- Joins a ring magnet to a motor shaft and closes the field behind the magnet. Datum: the front face of the shaft's collar; distances run forward.
- Shaft: steel, 5.02 mm in diameter ahead of the collar for 33.8 mm. The collar is 6.2 in diameter. This part is pushed on from the front until it meets the collar.
- Magnet: 15.2 outside, 11 bore, 25 long, four poles, brittle. It must end up from 0 to 25, glued. It slides on from the rear, over the collar, and needs a stop.
- A bearing sits on the shaft from 33.8.
- Load: 0.053 N m, both ways, up to 5,000 rpm.
- 50,000 a year.

The core has to carry flux, so it must be magnetic steel. 11SMnPb30 does that and cuts quickly; the part is turned complete from bar.

The outside is 10.9 mm, which leaves 0.05 all round for glue under the 11 mm bore. Nothing is pressed into the brittle magnet. A rim at the front, 12 mm in diameter and 1 thick, stops the magnet at 25, and a 0.3 chamfer at the other end lets it slide on.

The core holds on the shaft by a press fit. Its bore is 5 mm, 0.02 tight, over the 8 mm next to the collar; ahead of that, for 18 mm, it opens to 5.2. Both ends of the bore have a 0.2 lead-in, which leaves 7.8 mm of grip. Even at a modest 10 MPa of pressure and friction of 0.1, this holds 10 × π × 5 × 7.8 × 0.1 × 2.5 = 306 N mm, nearly six times the load. So short a grip keeps down the push at assembly.

The model, in FreeCAD:

```python
"""Rotor core. z runs rearward from the rim's magnet face; the shaft's collar is at z = 25."""

import FreeCAD as App
import Part
from FreeCAD import Vector

EDGE = 0.3  # chamfer on turned edges
BORE_LEAD = 0.2
CORE_D, CORE_BORE, CORE_GRIP, CORE_RELIEF, CORE_RIM_D, CORE_RIM_L = 10.9, 5, 8, 5.2, 12, 1
MAGNET_L = 25

front = Vector(0, 0, -CORE_RIM_L)

core = Part.makeCylinder(CORE_D / 2, MAGNET_L)
core = core.makeChamfer(EDGE, [e for e in core.Edges if e.CenterOfMass.z > MAGNET_L - 0.01])
rim = Part.makeCylinder(CORE_RIM_D / 2, CORE_RIM_L, front)  # the magnet is glued on against this rim
core = core.fuse(rim)

core = core.cut(Part.makeCylinder(CORE_BORE / 2, CORE_RIM_L + MAGNET_L, front))
core = core.cut(Part.makeCylinder(CORE_RELIEF / 2, CORE_RIM_L + MAGNET_L - CORE_GRIP, front))

core = core.cut(Part.makeCone(CORE_RELIEF / 2 + BORE_LEAD, CORE_RELIEF / 2, BORE_LEAD, front))
core = core.cut(
    Part.makeCone(CORE_BORE / 2, CORE_BORE / 2 + BORE_LEAD, BORE_LEAD, Vector(0, 0, MAGNET_L - BORE_LEAD))
)

result = core.removeSplitter()
Part.show(result)
```
